Six identical keys on a toy's remote each pass a finger's press to a small switch that closes at 1.6 N after 0.25 mm; that makes 1.2 million pieces a year. Taking the top of the switch's 3.3 mm stem as datum, the shell's guide hole is 10.5 mm across at its lower end, 0.8 mm up, and widens slightly to the shell's curved face, which lies between 3.1 and 4.7 mm up round the six holes. The switch's 6 mm square body ends 1.6 mm below the datum. The key must not fall out, must not hold the switch down at rest, and has to stand proud of the face everywhere.

To stay in without a fastener, the key has a 12 mm flange under the guide hole, which overlaps the shell by 0.7 mm all round. The flange's top is 0.3 mm below its seat, so the shell never presses the key onto its switch.

The body is 10.1 mm across at the flange and tapers slightly upwards, with about 0.2 mm of play a side in the hole. Its top is 5.3 mm above the switch's stem. That leaves it 0.6 mm proud at the highest part of the face and 2.2 mm at the lowest, so one shape serves all six places.

A central post 2 mm across rests on the stem. The rest is hollow, with walls of about 1 mm, which saves plastic. As drawn, though, the solid post is 2.2 mm thick where it meets the 1.1 mm top, and is likely to leave a sink mark in the middle of the dish. Before the mould is made, the post must get a 1 mm blind hole from below, as deep as the post is long; its wall is then 0.5 to 0.6 mm, about half the top's thickness, and its end still rests on the stem. It is injection-moulded in ABS and gated into the flange, out of sight.

The part in CadQuery (millimetres):

```python
"""Button."""

import math
import cadquery as cq

BUTTON_D, BUTTON_FLANGE, BUTTON_TOP, BUTTON_SEAT, KEY_SWITCH_H = 10, 1, 30.5, 26, 5
BUTTON_Z = BUTTON_SEAT - 0.3  # the flange stays clear of its seat, so that no switch is held down
RADIO_Z = 19
RADIO_T = 1.2


def make_button():
    """z = 0 is the top of its flange."""
    r, top, switch = BUTTON_D / 2, BUTTON_TOP - BUTTON_Z, RADIO_Z + RADIO_T + KEY_SWITCH_H - BUTTON_Z
    dish = r - 0.9
    dish_r = (dish**2 + 0.4**2) / (2 * 0.4)  # the dish is 0.4 deep and level at the axis
    dish_mid = top - 0.4 + dish_r - math.sqrt(dish_r**2 - (dish / 2) ** 2)
    return (
        cq.Workplane("XZ")
        .moveTo(0, top - 0.4)
        .threePointArc((dish / 2, dish_mid), (dish, top))
        .polyline(
            [(r - 0.4, top), (r - 0.08, top - 0.4), (r + 0.05, 0), (r + BUTTON_FLANGE, 0),
             (r + BUTTON_FLANGE, -BUTTON_FLANGE), (r - 1, -BUTTON_FLANGE), (r - 1.15, top - 1.5),
             (1.1, top - 1.5), (1, switch), (0, switch)],
            includeCurrent=True,
        )
        .close()
        .revolve(360, (0, 0, 0), (0, 1, 0))
    )


result = make_button()
```
